Four motor arms of a small racing quadcopter meet at its centre, and this plate closes the joint from below. Measured from the centre, x fore and aft, M3 button-head bolts come up through it at (±13.3, ±7.5) and (±28.25, ±18.5) mm; they also locate the arms. Each motor lifts with up to 15 N, 111.5 mm out, which presses the arm's root down on this plate with about 63 N near the inner bolt. A 46 × 29 mm rubber pad for the 180 g battery is stuck underneath, and the battery's strap, 20 mm wide, comes up past both long sides at mid-length. Low mass and a low price matter. We need 3,000 a year.

The plate has to spread the root loads between bolts and locate the arms, at little mass. I rout it from 2 mm phenolic laminate: it is cheap, needs no tool, and the outline costs only cutter time.

The eight holes are reamed to 3.03 mm, because an ordinary 3.2 mm clearance hole would let the arms swing. Each has a 0.3 mm lead-in on the face under the bolt heads, which also clears the small radius below a head. The outline is about 70 × 49 mm, so it supports the arms out past the outer bolts. At mid-length it narrows to 36.6 mm, which lets the battery strap pass close to the frame. An 8 mm hole in the middle and the notched ends complete the outline.

CAD program (FreeCAD, mm):

```python
"""Bottom plate. The face with the lead-ins is the one under the bolt heads."""

import FreeCAD as App
import Part
from FreeCAD import Vector
import math

PLATE_T = 2
BOLT_FIT = 3.03
LEAD_IN = 0.3  # on the bolt holes
INNER_BOLT = (13.3, 7.5)  # the battery's strap, 20 mm wide at most, crosses above the arms between the nuts on these bolts
POST_X, POST_Y = 28.25, 18.5
CENTRE_PLATE = [(12.3, 18.3, 3), (20.4, 24.5, 1.5), (32, 22.7, 4), (35.4, 19, 3), (33.6, 14.4, 3), (27.6, 9.8, 2), (27.2, 4.6, 2), (24.2, 2.4, 1.1), (27.8, 0, 1)]
CENTRE_HOLE = 8
ROTORS = [(1, 1, -1, -8), (-1, 1, 1, 35), (1, -1, 1, 63), (-1, -1, -1, -69)]  # side in x, side in y; the other two values aren't used for this plate
QUARTERS = [(a, b) for a, b, _, _ in ROTORS]
POSTS = [(a * POST_X, b * POST_Y) for a, b in QUARTERS]
INNER_BOLTS = [(a * INNER_BOLT[0], b * INNER_BOLT[1]) for a, b in QUARTERS]


def both_sides(half):
    """Corners on one side of the x axis, followed by their mirror images."""
    return [*half, *((x, -y, r) for x, y, r in reversed(half) if y)]


def outline(corners):
    points = [Vector(x, y, 0) for x, y, _ in corners]
    arcs = []
    for i, (_, _, r) in enumerate(corners):
        p = points[i]
        to_last = (points[i - 1] - p).normalize()
        to_next = (points[(i + 1) % len(points)] - p).normalize()
        inward = (to_last + to_next).normalize()
        half_angle = to_last.getAngle(to_next) / 2
        setback = r / math.tan(half_angle)
        start = p + to_last * setback
        middle = p + inward * (r / math.sin(half_angle) - r)
        end = p + to_next * setback
        arcs.append((start, middle, end))

    edges = []
    for i, (start, middle, end) in enumerate(arcs):
        next_start = arcs[(i + 1) % len(arcs)][0]
        edges.append(Part.Arc(start, middle, end).toShape())
        edges.append(Part.LineSegment(end, next_start).toShape())
    return Part.Face(Part.Wire(edges))


CENTRE_FRONT = [(-x, y, r) for x, y, r in reversed(CENTRE_PLATE)]
# The tip on the x axis belongs to both halves and is listed once.
BOTTOM_CORNERS = both_sides([*CENTRE_FRONT, *CENTRE_PLATE])

plate = outline(BOTTOM_CORNERS).extrude(Vector(0, 0, PLATE_T))
plate = plate.cut(Part.makeCylinder(CENTRE_HOLE / 2, PLATE_T))
for x, y in (*INNER_BOLTS, *POSTS):
    plate = plate.cut(Part.makeCylinder(BOLT_FIT / 2, PLATE_T, Vector(x, y, 0)))
    plate = plate.cut(Part.makeCone(BOLT_FIT / 2, BOLT_FIT / 2 + LEAD_IN, LEAD_IN, Vector(x, y, PLATE_T - LEAD_IN)))

result = plate
Part.show(result)
```
